- Holds a rubber buffer out in front of a dock's wall, where a loaded pallet trolley comes to rest.
- Datum: the front of a 4 mm stop plate, which lies on a 4 mm wall. Both have a 9 mm hole, and an M8 x 20 screw comes from behind.
- The buffer is 30 mm in diameter and 30 mm long, with an M8 stud of 16 mm. Its tip must stand 115 mm in front of the datum.
- Worst case: a 1,243 kg train arrives at 0.1 m/s, stops in 6 mm and meets one buffer only. That is about 2.1 kN along the axis.
- Buffers wear and are changed on site.
- Dry hall; floor-cleaning splashes are possible.
- 300 a year.

The buffer takes 30 of the 115 mm, so the stem is 85 mm long. Apart from a grip for a spanner, everything else can stay plain: a piece of 20 mm bright bar, sawn to length and tapped at both ends. The bar's drawn surface needs no turning, and free-cutting steel taps cleanly.

Both ends get the same M8 thread, 20 mm deep. It takes the buffer's 16 mm stud fully, and the 12 mm of screw that come through the wall and plate. With equal ends, the stem can't be fitted the wrong way round.

That grip is two flats 17 mm across and 10 mm long, milled at the middle of its length, where the bar is solid. Without them, when a worn buffer is unscrewed, the round bar can turn with it and come off its own screw.

Round an 8 mm hole, 20 mm bar leaves 264 mm², less than the 293 mm² between the flats, so 2.1 kN gives only 8 MPa. The diameter is there for a broad seat under the rubber and on the plate. Zinc plating protects it from splashes and leaves the threads usable for a new buffer.

The part in FreeCAD (millimetres):

```python
"""Stop stem, along z. The origin lies at the middle of its length; the front of the stop plate is at z = -42.5."""

import FreeCAD as App
import Part
from FreeCAD import Vector

STOP_STEM = (20, 85)
STEM_FLATS = (17, 10)  # across the flats, and their length
BAR_THREAD = 20
PITCH = {3: 0.5, 4: 0.7, 5: 0.8, 6: 1, 8: 1.25, 10: 1.5, 12: 1.75, 16: 2}


def tapped(shape, m, start, way, depth):
    """Blind threads, drilled three pitches deeper."""
    shape = shape.cut(Part.makeCylinder(m / 2, depth, start, way))
    drill = round(m - PITCH[m] + 0.01, 1)
    return shape.cut(Part.makeCylinder(drill / 2, depth + 3 * PITCH[m], start, way))


SIDES = (1, -1)


def make_bar(d, length, ends=0):
    bar = Part.makeCylinder(d / 2, length, Vector(0, 0, -length / 2))
    for s in SIDES if ends else ():
        bar = tapped(bar, ends, Vector(0, 0, s * length / 2), Vector(0, 0, -s), BAR_THREAD)
    return bar


def make_stop_stem():
    """A spanner on its flats holds it while a buffer is changed."""
    d, (across_flats, length) = STOP_STEM[0], STEM_FLATS
    stem = make_bar(*STOP_STEM, 8)
    for s in SIDES:
        x = s * (across_flats + d) / 2
        stem = stem.cut(Part.makeBox(d, d, length, Vector(x - d / 2, -d / 2, -length / 2)))
    return stem.removeSplitter()


result = make_stop_stem()
Part.show(result)
```
